A dial gauge counts whole millimetres with a small hand, and this arbor carries that hand and its wheel through about one turn per stroke. Levels are from the gear plate's rear face, positive toward the viewer: a 0.8 mm bearing runs through the plate from 0 to 1.7, a 0.65 mm bearing through a bridge from −3.9 to −4.6, and the arbor should have about 0.1 mm of end play at each. The wheel's collet has a 1.5 mm bore and occupies −3.5 to −1.4, the hand's hub has a 0.65 mm bore from 3.3 to 4.1, the dial between has a 1.6 mm hole, a hairspring loads the arbor with up to 0.15 N mm, and 30,000 are needed a year.

Small pivots keep friction low against such a weak spring, and they must not wear in brass. The arbor is 420 stainless, turned, hardened, and ground on its pivots and seats.

The pivots are 0.785 and 0.635 mm, for 0.015 mm of play. Their shoulders stand 0.1 mm short of plate and bridge.

The collet's seat is 1.52 mm across, a light press, and ends at a 2.2 mm shoulder at −3.5. In front of it the arbor is necked to 1.3 mm, so the collet slides freely until it reaches its seat.

The front pivot carries on through the dial and ends in a shoulder at 3.3, which sets the hand's height. There the arbor is 0.662 mm for 0.4 mm of length, to grip the hub, then tapers to 0.637 mm so that the hub starts easily.

The part in FreeCAD (millimetres):

```python
"""Counter arbor."""

import FreeCAD as App
import Part
from FreeCAD import Vector

PIVOT_PLAY = 0.015
FINE_TIGHT = 0.02
EDGE = 0.15
BRIDGE_T = 1
PIVOT_D = 0.8
FINE_PIVOT_D = 0.65
PIVOT_LEAD = 0.1
END_SHAKE = 0.1
COUNTER_WHEEL_Z = -2.1
WHEEL_T = 0.5
ARBOR_D = 2.2
COLLET = dict(height=1.4, bore=1.5)
SHORT = 3.9
POST_Z = -SHORT - BRIDGE_T
HAND_T = 0.2
COUNTER_Z = 3
HAND_SEAT_D, HAND_TIGHT, HAND_LAND, HAND_TAPER = 0.65, 0.012, 0.4, 1 / 10
RIVET_HEAD, RIVET_CLEAR = 0.2, 0.1  # a hub's rivet is counterbored past the hand, so that setting it spares the seat
COUNTER_HUB = dict(height=0.9)


def turn(*points):
    """Revolves a half section, given as (diameter, z), about the z axis."""
    section = [Vector(d / 2, 0, z) for d, z in points]
    face = Part.Face(Part.makePolygon(section + section[:1]))
    return face.revolve(Vector(0, 0, 0), Vector(0, 0, 1), 360)


def journal(d, tip, shoulder):
    """Half section of a pivot, from its chamfered tip to its shoulder."""
    d -= PIVOT_PLAY
    return [(d - 2 * PIVOT_LEAD, tip), (d, tip + PIVOT_LEAD), (d, shoulder)]


def hand_seat(level, height):
    """The taper that leads a hub on, the land that grips it, the shoulder that stops it, and the journal under it."""
    base, tip, d = level + HAND_T + RIVET_CLEAR, level + HAND_T + height - EDGE, HAND_SEAT_D + HAND_TIGHT
    return [
        (d - HAND_TAPER * (tip - base - HAND_LAND), tip),
        (d, base + HAND_LAND),
        (d, base),
        (PIVOT_D - PIVOT_PLAY, base),
        (PIVOT_D - PIVOT_PLAY, -END_SHAKE),
    ]


def wheel_seat(bore, face, shoulder):
    """A neck, a lead-in, and the seat on which a wheel or collet is pressed up to its shoulder."""
    neck, d = bore - 0.2, bore + FINE_TIGHT
    return [(neck, -END_SHAKE), (neck, face + RIVET_HEAD), (d, face), (d, shoulder)]


SHORT_END = journal(FINE_PIVOT_D, POST_Z, END_SHAKE - SHORT)
COUNTER_SEAT = wheel_seat(COLLET["bore"], COUNTER_WHEEL_Z + WHEEL_T, COUNTER_WHEEL_Z - COLLET["height"])
COUNTER_ARBOR = dict(front=hand_seat(COUNTER_Z, COUNTER_HUB["height"]) + COUNTER_SEAT, d=ARBOR_D, rear=SHORT_END)


def arbor(front, d, rear):
    return turn((0, front[0][1]), *front, (d, front[-1][1]), (d, rear[-1][1]), *rear[::-1], (0, rear[0][1]))


result = arbor(**COUNTER_ARBOR)
Part.show(result)
```
